A push button on the front of a phone turner pauses the motor and switches it off. Distances are measured forward from the base's vertical axis, along the button's level travel.
- It slides in an oval bore, 12.5 wide and 15.5 high, which ends at 29.6. It goes in from the front and must not fall out.
- The surrounding face is at 37.5 on the button's centre, leans back 22.5° and is curved across.
- Behind it is a circuit board with its face at 26.9. On the centre stands a switch, whose plunger ends at 31.2 and moves 0.25 under 1.6 N.
- A soft pad, 3.6 square and 1 thick, goes between button and plunger, squeezed by 0.4. It gives another 0.5 before it is solid.
- Nothing but the switch may touch the board side when pressed.
- A hard jab is 30 N. The yearly need is 200,000.

The total movement is 0.5 in the pad and 0.25 in the switch, so 0.75 mm. Whatever reaches toward the board must stay further off than that.

The button is a cup of ABS, injection moulded and parted at its rim, 12.2 x 15.2 with a 1.1 mm skirt. Slits 5 mm long free a leg on each side. Each leg has a barb that catches 0.45 mm behind the end of the bore. Bent that far, a leg strains by 1.5 × 1.1 × 0.45 / 5² = 3%. ABS takes that once, so the button isn't meant to come out again.

The legs end at 28.2, 1.3 mm off the board at rest and 0.55 when pressed on the centre. Pressed on one side, the button also tips. With the draft of button and bore, its play is 0.17 at the bore's end and 0.3 near the face, 6.1 further forward, so it tips by 0.47 / 6.1 = 0.077. It rocks on the plunger's edge, 1.75 from the centre, and the leg's end, at 6, dips by 4.25 × 0.077 = 0.33. That still leaves 0.22 mm. Legs 0.3 longer would have only 0.25 when pressed on the centre, and would touch the board, by 0.08 mm, when tipped as well. A central stem carries the pad and passes the 30 N straight to the switch. It starts flat at 36.9, because at its lower edge the underside of the leaning face is at 36.8. From 36.6 it would leave a wedge-shaped gap of 0.2 mm there, which a straight pull can't mould. It can't start much further forward either: at its upper edge the outside of the face is at 37.7 - 1.8 × tan 22.5° = 36.95.

The face is part of a leaning cylinder of 29 mm radius, to follow the surface round it, and its edge is rounded by 0.5.

The model, in build123d:

```python
"""Button."""

import math
from build123d import *

DRAFT = 0.6  # degrees, on deep walls along a pull
CUT = Mode.SUBTRACT
TO_FRONT = Plane.XZ  # sketches in (x, z), drawn out toward -y
BUTTON_Z, BUTTON_W, BUTTON_H, BUTTON_FACE, BUTTON_LEAN, BUTTON_CROWN = 48.1, 12.2, 15.2, 37.7, 22.5, 29
BUTTON_SEAT = 29.6
BUTTON_SKIRT = 1.1
BUTTON_STOP = 1.3  # from the board to the legs at rest: room for the travel and for tipping
BUTTON_BARB = 0.6
BUTTON_SLIT = 1
BUTTON_LEG = 5
BUTTON_PAD, BUTTON_PAD_T, BUTTON_PAD_SQUEEZE = 3.6, 1, 0.4  # soft foam that takes up the play down to the switch, and goes solid before the legs reach the board
CASE_FRONT = 25.7
BOARD_T = 1.2
BOARD_Y = CASE_FRONT + BOARD_T
SWITCH_H = 4.3
STEM_END = BOARD_Y + SWITCH_H + BUTTON_PAD_T - BUTTON_PAD_SQUEEZE


def slope(angle):
    return math.tan(math.radians(angle))


def peg(at, d, z0, z1, mode=Mode.ADD, draft=DRAFT, on=Plane.XY):
    """A round boss or hole, d across at z0, that narrows toward z1 by its draft."""
    x, y = tuple(at)[:2]
    start = Plane(on.from_local_coords((x, y, z0)), x_dir=on.x_dir, z_dir=on.z_dir * math.copysign(1, z1 - z0))
    h = abs(z1 - z0)
    add(Solid.make_cone(d / 2, d / 2 - h * slope(draft), h, start) if draft else Solid.make_cylinder(d / 2, h, start), mode=mode)


def pad(xs, ys, z0, z1, mode=Mode.ADD, draft=DRAFT, r=0, on=Plane.XY):
    """A rib, block or pocket that spans xs and ys at z0 and narrows toward z1 by its draft; r rounds its corners."""
    ends = []
    for z, less in ((z0, 0), (z1, abs(z1 - z0) * slope(draft))):
        with BuildSketch(on.offset(z), mode=Mode.PRIVATE) as end, Locations((sum(xs) / 2, sum(ys) / 2)):
            size = abs(xs[1] - xs[0]) - 2 * less, abs(ys[1] - ys[0]) - 2 * less
            RectangleRounded(*size, r - less) if r else Rectangle(*size)
        ends.append(end.sketch.face())
    loft(ends, ruled=True, mode=mode)


def prism(points, z0, z1, mode=Mode.ADD, draft=0, r=0, on=Plane.XY):
    """A polygon drawn out from z0 to z1, narrowing by its draft; r rounds its corners."""
    with BuildSketch(on.offset(z0), mode=Mode.PRIVATE) as outline:
        Polygon(*points, align=None)
        if r:
            fillet(outline.vertices(), r)
    extrude(outline.sketch, amount=abs(z1 - z0), dir=on.z_dir * math.copysign(1, z1 - z0), taper=draft, mode=mode)


def around(size):
    return -size / 2, size / 2


def button_outline(y0, y1, more=0, draft=0):
    """The button's oval, drawn out toward the front."""
    with BuildSketch(TO_FRONT.offset(y0), mode=Mode.PRIVATE) as oval, Locations((0, BUTTON_Z)):
        SlotOverall(BUTTON_H + 2 * more, BUTTON_W + 2 * more, rotation=90)
    return extrude(oval.sketch, amount=y1 - y0, taper=draft, mode=Mode.PRIVATE)


def button_dome(less=0):
    """The leaning cylinder that gives the button's face the curve of the surface round it."""
    lean = Plane((0, -BUTTON_FACE, BUTTON_Z), x_dir=(1, 0, 0), z_dir=(0, slope(BUTTON_LEAN), 1))
    return lean * Solid.make_cylinder(BUTTON_CROWN - less, 40, Plane((0, BUTTON_CROWN, -20)))


def button_slits(mode=CUT):
    """The slits that free a leg on each side of the button's skirt."""
    half = (BUTTON_H - BUTTON_W) / 2
    for side in (-1, 1):
        for way in (-1, 1):
            span = (BUTTON_Z + way * half, BUTTON_Z + way * (half + BUTTON_SLIT + 0.1))
            pad((side * 4, side * (BUTTON_W / 2 + 0.5)), span, BUTTON_SEAT, BUTTON_SEAT + BUTTON_LEG, mode, on=TO_FRONT)


back, r, stop = BUTTON_SEAT, BUTTON_W / 2, BOARD_Y + BUTTON_STOP
with BuildPart() as room:
    add(button_outline(back, 45, -BUTTON_SKIRT, DRAFT))
    add(button_dome(1.5), mode=Mode.INTERSECT)
with BuildPart() as button:
    add(button_outline(back, 45, 0, DRAFT))
    add(button_dome(), mode=Mode.INTERSECT)
    fillet(button.faces().sort_by(Axis.Y)[0].edges(), 0.5)
    add(room.part, mode=CUT)
    # Two barbed legs, whose ends stand just off the board when the switch is pressed, and the stem that carries the pad
    button_slits()
    barb = [(r - BUTTON_SKIRT, back), (r + BUTTON_BARB, back), (r + BUTTON_BARB - 0.02, back - 0.3), (r - 0.1, stop), (r - BUTTON_SKIRT + 0.1, stop)]
    for side in (-1, 1):
        prism([(side * x, -y) for x, y in barb], *(BUTTON_Z + z for z in around(BUTTON_H - BUTTON_W)))
    peg((0, BUTTON_Z), BUTTON_PAD, BUTTON_FACE - 0.8, STEM_END, on=TO_FRONT)  # starts within the leaning face all round

result = button.part
```
